A spray drone needs a cover for the electronics on the front of its upper deck, 1,000 a year.

Datum: the aircraft's centre on the deck's top face; x rearward, z up.

1. It covers a flight controller at (-141, 0), 72 x 46 mm and 20 high; a power module at (-198, 50), 46 x 34 and 16 high; and a satellite receiver at (-236, 0), 44 x 44 and 14 high, which must see the sky.
2. A lower shell meets it at z = -7. Its half widths are 34 at x = -302, 92 at -205 and 107 at -161, where it ends.
3. Behind the lower shell the deck widens, to a half width of 114 at x = -146 and at least 117 from -129 back to the tank.
4. A removable tank stands behind, with its front at x = -75. This is a shoulder 7.5 mm above the deck; below it the tank stands back at x = -62. Above z = 42 its underside slopes forward to (-144, 84).
5. Fixings: M3 nuts in the deck at (-69, ±62); holes at (-262, ±42) for 2.9 mm screws from below.
6. Sun, rain and spray.

A satellite receiver underneath rules out metal. ASA lets the signal through and keeps its colour in the sun. At 1,000 a year a two-plate injection mould is worth having, so I shape the hood to leave it without slides.

The wall is 2 mm. The top is a smooth vault that rises to about 80 mm above the deck, well clear of the electronics. The back is closed against spray, and its upper part slopes forward about 1.5 mm clear of the tank's underside.

The rim follows the lower shell down to z = -7. From about x = -152 rearward it is cut up to the deck's top face, because the deck passes out beneath it there.

Two 2.5 mm lugs stick out behind the back wall for the M3 screws, low enough to lie under the tank's shoulder. At the nose, two hollow bosses stand on the deck and take thread-forming screws from below, so no screw shows on the outside.

The part in CadQuery (millimetres):

```python
"""Hood. Here z counts from the ground: the deck's top face, the brief's datum, is at TOP = 289.5."""

import math

import cadquery as cq

SIDES = (-1, 1)
CLEAR3 = 3.4
PILOT = 2.5


def pairs(*spots):
    """Each spot on the left and on the right."""
    return [(x, s * y) for x, y in spots for s in SIDES]


ARM_Z = 266
FRAME_H = 47
TOP = ARM_Z + FRAME_H / 2
WALL, SEAM = 2, 282.5
NOSE_PLAN = [(-302, 34, 10), (-205, 92, 120), (-140, 114, 150), (-94, 116.5, 4), (-60, 100, 0)]  # x, half width, corner radius
HOOD_BACK = -77
HOOD_ROWS = [(-312, 36, 287), (-290, 49, 303), (-262, 64, 322), (-230, 81, 339), (-195, 98, 355), (-160, 112, 367), (-130, 121, 374), (-100, 125, 378), (-65, 127, 380)]  # x, half width, crown
LUG_T = 2.5
HOOD_LUGS = pairs((-69, 62))
HOOD_BOSSES = pairs((-262, 42))


def outline(points, inset=0, z=0):
    """A closed wire through corners (x, y) or (x, y, radius), moved inward by inset."""
    spots = [cq.Vector(p[0], p[1], z) for p in points]
    hand = math.copysign(1, sum(a.cross(b).z for a, b in zip(spots, spots[1:] + spots[:1])))
    corners = []
    for k, (p, spot) in enumerate(zip(points, spots)):
        come, go = (spot - spots[k - 1]).normalized(), (spots[(k + 1) % len(spots)] - spot).normalized()
        turn = math.atan2(come.cross(go).z, come.dot(go))
        tip = spot + cq.Vector(0, 0, hand).cross(come + go) * (inset / (1 + math.cos(turn)))
        r = max(p[2] - inset * math.copysign(1, turn * hand), 0.4) if len(p) > 2 and p[2] else 0
        run = r * math.tan(abs(turn) / 2)
        middle = tip + (go - come).normalized() * (r / math.cos(turn / 2) - r) if r else None
        corners.append((tip - come * run, middle, tip + go * run))
    edges = []
    for (a, middle, b), following in zip(corners, corners[1:] + corners[:1]):
        if middle is not None:
            edges.append(cq.Edge.makeThreePointArc(a, middle, b))
        if (following[0] - b).Length > 1e-6:
            edges.append(cq.Edge.makeLine(b, following[0]))
    return cq.Wire.assembleEdges(edges)


def both(half):
    """A whole outline from its right half."""
    return [*half, *[(p[0], -p[1], *p[2:]) for p in reversed(half) if p[1]]]


def tangent(degrees):
    return math.tan(math.radians(degrees))


def prism(points, z0, z1, inset, draft):
    """An outline raised from z0 to z1; it narrows on the way."""
    return cq.Solid.makeLoft([outline(points, inset, z0), outline(points, inset + abs(z1 - z0) * tangent(draft), z1)], True)


def across(points, inset=0, half=200):
    """A side outline (x, z) drawn through from -half to half."""
    side = cq.Workplane("XZ", origin=(0, half, 0))
    wire = outline(points, inset).moved(side.plane.location)
    return side.add(wire).toPending().extrude(2 * half)


def pins(d, z0, z1, spots, draft):
    """Round upright bars; with positive draft they narrow on the way up."""
    pin = cq.Solid.makeCone(d / 2, d / 2 - (z1 - z0) * tangent(draft), z1 - z0)
    return cq.Workplane(origin=(0, 0, z0)).pushPoints(spots).eachpoint(lambda loc: pin.moved(loc), True)


def pilots(z0, z1, spots):
    """Cored holes for thread-forming screws."""
    return pins(PILOT, z0, z1, spots, 0.6)


def last_below(values, x):
    """The place of the last of the rising values that is not above x."""
    return sum(v <= x for v in values) - 1


def eased(rows, count):
    """Rows at even steps, on curves that pass through the given ones and never overshoot them."""
    steps = [b[0] - a[0] for a, b in zip(rows, rows[1:])]
    rates = [[(v - u) / h for u, v in zip(a, b)] for a, b, h in zip(rows, rows[1:], steps)]
    slopes = [rates[0], *([2 * p * q / (p + q) if p * q > 0 else 0 for p, q in zip(a, b)] for a, b in zip(rates, rates[1:])), rates[-1]]
    out = []
    for i in range(count):
        x = rows[0][0] + i * sum(steps) / (count - 1)
        k = min(last_below([r[0] for r in rows], x), len(steps) - 1)
        t, h = (x - rows[k][0]) / steps[k], steps[k]
        out.append([(1 + 2 * t) * (1 - t) ** 2 * a + t * (1 - t) ** 2 * h * p + t * t * (3 - 2 * t) * b + t * t * (t - 1) * h * q for a, b, p, q in zip(rows[k], rows[k + 1], slopes[k], slopes[k + 1])])
    return out


def vault(rows, fullness, lean, inset):
    """A smooth arched body over the seam through rows (x, half width, crown)."""
    rows, base, wires = eased(rows, 14), SEAM - 8, []
    for k, (x, half, crown) in enumerate(rows):
        a, b = rows[max(k - 1, 0)], rows[min(k + 1, len(rows) - 1)]
        half, crown = (size - inset * math.hypot(1, (b[i] - a[i]) / (b[0] - a[0])) for i, size in ((1, half), (2, crown)))
        high, turns = crown - base, [i * math.pi / 400 for i in range(401)]
        rise = [math.sin(t) ** (2 / fullness) if 0 < i < 400 else 0 for i, t in enumerate(turns)]
        fine = [cq.Vector(x, (half - tangent(lean) * high * r) * math.copysign(abs(math.cos(t)) ** (2 / fullness), math.cos(t)), base + high * r) for t, r in zip(turns, rise)]
        run = [0]
        for p, q in zip(fine, fine[1:]):
            run.append(run[-1] + (q - p).Length)
        points = [fine[0]]
        for j in range(1, 16):
            s = run[-1] * j / 16
            i = last_below(run, s)
            points.append(fine[i] + (fine[i + 1] - fine[i]) * ((s - run[i]) / (run[i + 1] - run[i])))
        points.append(fine[-1])
        arch = cq.Edge.makeSpline(points, parameters=[float(i) for i in range(17)])
        wires.append(cq.Wire.assembleEdges([arch, cq.Edge.makeLine(points[-1], points[0])]))
    return cq.Solid.makeLoft(wires)


HOOD_SIDE = [(-320, 250), (HOOD_BACK + 1, 250), (HOOD_BACK - 0.5, 331.5, 10), (-175, 391), (-320, 391)]


def hood_form(inset=0):
    low = SEAM - bool(inset)
    return (
        cq.Workplane(obj=vault(HOOD_ROWS, 3.2, 12, inset))
        .intersect(across(HOOD_SIDE, inset))
        .intersect(cq.Workplane(obj=prism(both(NOSE_PLAN), low, 400, inset, 1.5)))
    )


HOOD_NOTCH = across([(-159, SEAM - 1), (-152, TOP, 4), (0, TOP), (0, SEAM - 1)])

# each lug reaches 9 back into the wall and 5 past its screw
lugs = (
    cq.Workplane(origin=(-2, 0, TOP))
    .pushPoints(HOOD_LUGS)
    .box(14, 12, LUG_T, centered=(True, True, False))
    .edges("|Z")
    .fillet(2)
)
lug_holes = cq.Workplane(origin=(0, 0, TOP)).pushPoints(HOOD_LUGS).circle(CLEAR3 / 2).extrude(LUG_T)

hood = (
    hood_form()
    .cut(hood_form(WALL).cut(pins(6, TOP, 340, HOOD_BOSSES, -1)))
    .cut(HOOD_NOTCH)
    .union(lugs)
    .cut(lug_holes)
    .cut(pilots(TOP, TOP + 17, HOOD_BOSSES))
)

result = hood
```
